- Connects a robot's forearm tube to a joint socket; one at each end of the tube, 100 a year.
- Tube: aluminium, 76.2 mm outside, 70 mm inside, sawn square.
- Socket: 60 mm bore, 8.5 mm deep, in a mouth of 70 mm outside diameter.
- Eight radial M3 screws come in through the socket, evenly spaced, 4.5 mm from its mouth. Those at one end of the tube line up with those at the other, which sets the wrist's angle to the elbow.
- Tube and socket share one axis; 6 mm is free between the tube's end and the mouth.
- Three 2 mm cores with plugs up to 5 mm wide pass through the middle.
- Load: bending of 40 N m with the loaded arm level, and 204 N m at the elbow drive's peak.
- The connection to the tube is never undone; the one to the socket is, for service.

The two connections differ, so the part has two faces: a long plug bonded into the tube, and a short screwed spigot for the socket. It is turned from thick 6061-T6 tube and tapped in a jig. A second jig centres both ends on the tube's axis and keeps their screw holes in line while the glue sets, as the plug is too loose to do so itself.

- The plug is 69.4 mm across and 22 mm long, which leaves 0.3 mm of glue all round in a true 70 mm bore. A stock tube can be smaller: with a 1/8 inch wall its bore is 76.2 − 2 × 3.175 = 69.85 mm, in which a plug with only 0.1 mm of play, 69.9 mm across, would jam. A wall 0.1 mm thicker and an outside 0.15 mm smaller bring the bore down to 69.5 mm, and the plug still goes in. Each tube is tried dry, and a narrower one is sent back. The glue is an epoxy paste for gaps of up to 0.5 mm. Under 204 N m the shear in it peaks at 204,000 / (π × 34.7² × 22) = 2.5 MPa, low for a structural adhesive.
- The plug is bored to 64 mm. Its 2.7 mm wall is the weakest section, at about 22 MPa.
- A 6 mm collar stops against the tube and tapers from 76.2 to 70 mm, so the outside runs smoothly into the socket's mouth.
- The spigot is 59.96 × 8 mm. Its bore narrows to 48 mm, which leaves 6 mm of wall for the M3 threads and plenty of room for the plugs.

CAD program (build123d, mm):

```python
"""Tube end."""

import math
from types import SimpleNamespace
from build123d import *

DOWN = (Align.CENTER, Align.CENTER, Align.MAX)
CUT = Mode.SUBTRACT
PITCH = {2.5: 0.45, 3: 0.5, 4: 0.7, 5: 0.8, 6: 1, 8: 1.25, 10: 1.5, 12: 1}


def sin(degrees):
    return math.sin(math.radians(degrees))


def cos(degrees):
    return math.cos(math.radians(degrees))


def polar(r, angle):
    return (r * cos(angle), r * sin(angle))


def circle_of(d, count, start=0):
    return [polar(d / 2, start + k * 360 / count) for k in range(count)]


PLUG_PLAY = 0.6  # room for glue and for a stock tube's smaller bore, across the diameter
BOARD_T = 1.6
SHOULDER_X = 135.85
WRIST = 94.65
SEAL_GAP = 2
SLIP = 0.04
WASHER_H = 1
PLUG_H = 2.5
BRAKE_SOCKET_ANGLE = 50
READING_GAP, RING_T, RING_HUB = 0.9, 2.5, 4.5  # output encoder
LARGE = SimpleNamespace(
    size="Large", r=58, wall=4, out=65, face=62, branch=SHOULDER_X - 65, branch_d=104, socket=92, spigot=12, radial=6.5, radial_l=12, window=34, rim=39, cap=63, m=4,
    gear_d=110, gear_pcd=102, seat=32, ring=18, ring_screw=25, web=20, pilot=90, pilot_h=4, out_d=86, out_pcd=77, out_bore=64, hub_grip=9, hub_screw=16, wave=(44, 56), recess=60, mouth=73,
    stator=85, gap=63, rotor=51, stack=(3, 21), winding=5.5, sleeve=93, neck=82, back=-6, bearing=(25, 37, 7), front=57, step=28, bore=19, seal=(30, 47, 7), steady=(15, 21, 4),
    shield=102, pcd=94, shield_screw=20, brake=(78, 13), standoffs=(20, 10), drive=104, tube=(17.462, 12.5), way=50, loop=22, core=3, phase=2,
    circlip=(38.2, 2.3, 1.5), plug=4.5, row=6.5, bolts=12, radials=6, tight=0.026, rated=120, peak=204, speed=120)
SMALL = SimpleNamespace(
    size="Small", r=38, wall=3, out=48, face=45.5, branch=WRIST - 48, branch_d=70, socket=60, spigot=8, radial=4.5, radial_l=10, window=24, rim=27, cap=52, m=3,
    gear_d=70, gear_pcd=64, seat=25, ring=11, ring_screw=16, web=10, pilot=56, pilot_h=3, out_d=50, out_pcd=44, out_bore=36, hub_grip=7, hub_screw=12, wave=(34, 41), recess=32, mouth=53,
    stator=50, gap=35, rotor=26, stack=(8, 16), winding=4, sleeve=56, neck=47.5, back=1, bearing=(15, 24, 5), front=42, step=17, bore=11, seal=(20, 28, 4), steady=(8, 12, 3.5),
    shield=65, pcd=57, shield_screw=16, brake=(48, 10), standoffs=(15, 15), drive=67, tube=(9.525, 6.22), way=31, loop=16, core=2, phase=1.4,
    circlip=(25.1, 1.75, 1), plug=3.2, row=5.5, bolts=8, radials=8, tight=0.022, rated=10, peak=28, speed=180)
for j in (LARGE, SMALL):
    j.case_screws = circle_of(j.gear_pcd, j.bolts, 180 / j.bolts)
    j.hub_screws = circle_of(j.out_pcd, j.bolts, 180 / j.bolts + 180 / j.radials)
    j.end = j.face - SEAL_GAP  # the housing's end
    j.rear = j.back - 1 - j.bearing[2]  # the rear bearing
    j.shield_z = j.rear - 2
    j.drive_z = j.shield_z - j.standoffs[0]
    j.boss_z = j.drive_z - BOARD_T - j.standoffs[1]
    j.socket_z = j.drive_z - BOARD_T - 3.4
    j.plug_z = j.socket_z - PLUG_H
    j.tail = j.drive_z + 1.5  # the rotor shaft's end
    j.tube_z = j.drive_z - BOARD_T - READING_GAP - RING_T - RING_HUB
    j.floor = j.front + j.bearing[2] + WASHER_H  # of the hub's bearing seat
    j.leads = (j.stator / 2 - 2.2 - j.phase / 2, j.brake[0] / 2 + 0.5 + j.phase)  # radii at which the phase leads leave the winding and pass the brake
    j.motor_socket, j.brake_socket = (j.leads[1] - 2, -6 - 6 * j.phase), polar(j.way - 12, BRAKE_SOCKET_ANGLE)
FORE_TUBE, TUBE_END, TUBE_PLUG = (76.2, 70), 6, 22


def drilled_depth(m, depth):
    return depth + 3 * PITCH[m]


def tapped(m, depth, mouths):
    """Blind threads; each mouth's z points out of the metal."""
    core = (m - PITCH[m]) / 2
    with Locations(*mouths):
        Cylinder(m / 2, depth, align=DOWN, mode=CUT)
        Cylinder(core, drilled_depth(m, depth), align=DOWN, mode=CUT)


def outline(points, plane=Plane.XY):
    """A sketch through corners (x, y) or (x, y, radius)."""
    with BuildSketch(plane, mode=Mode.PRIVATE) as sketch:
        with BuildLine():
            Polyline(*(p[:2] for p in points), close=True)
        make_face()
        for x, y, radius in (p for p in points if len(p) > 2):
            fillet(sketch.vertices().sort_by_distance((x, y, 0))[0], radius)
    return sketch.sketch


def turned(profile, mode=Mode.ADD):
    """A revolve about z of corners (radius, z) or (radius, z, fillet)."""
    revolve(outline(profile, Plane.XZ), Axis.Z, mode=mode)


def radial_places(j, socket, d):
    return [socket * Rot(0, 0, (k + 0.5) * 360 / j.radials) * Pos(d / 2, 0, j.radial) * Rot(0, 90, 0) for k in range(j.radials)]


def spigot_threads(j, socket, through=False):
    mouths = radial_places(j, socket, j.socket)
    if through:
        with Locations(*mouths):
            Cylinder(j.m / 2, 12, align=DOWN, mode=CUT)
    else:
        tapped(j.m, j.m + 3.5, mouths)


def ring(outside, bore):
    turned(outside + bore[::-1])


def tube_end_profile():
    j, plug, low = SMALL, FORE_TUBE[1] / 2 - PLUG_PLAY / 2, -TUBE_END - TUBE_PLUG
    spigot = j.socket / 2 - SLIP / 2
    return ([(plug - 0.5, low), (plug, low + 0.5), (plug, -TUBE_END), (FORE_TUBE[0] / 2, -TUBE_END), (FORE_TUBE[0] / 2, -3), (j.branch_d / 2, 0), (spigot, 0), (spigot, j.spigot - 0.5), (spigot - 0.5, j.spigot)],
            [(32, low), (32, -TUBE_END), (24, -TUBE_END), (24, j.spigot)])


with BuildPart() as end:
    ring(*tube_end_profile())
    spigot_threads(SMALL, Location(), through=True)

result = end.part
```
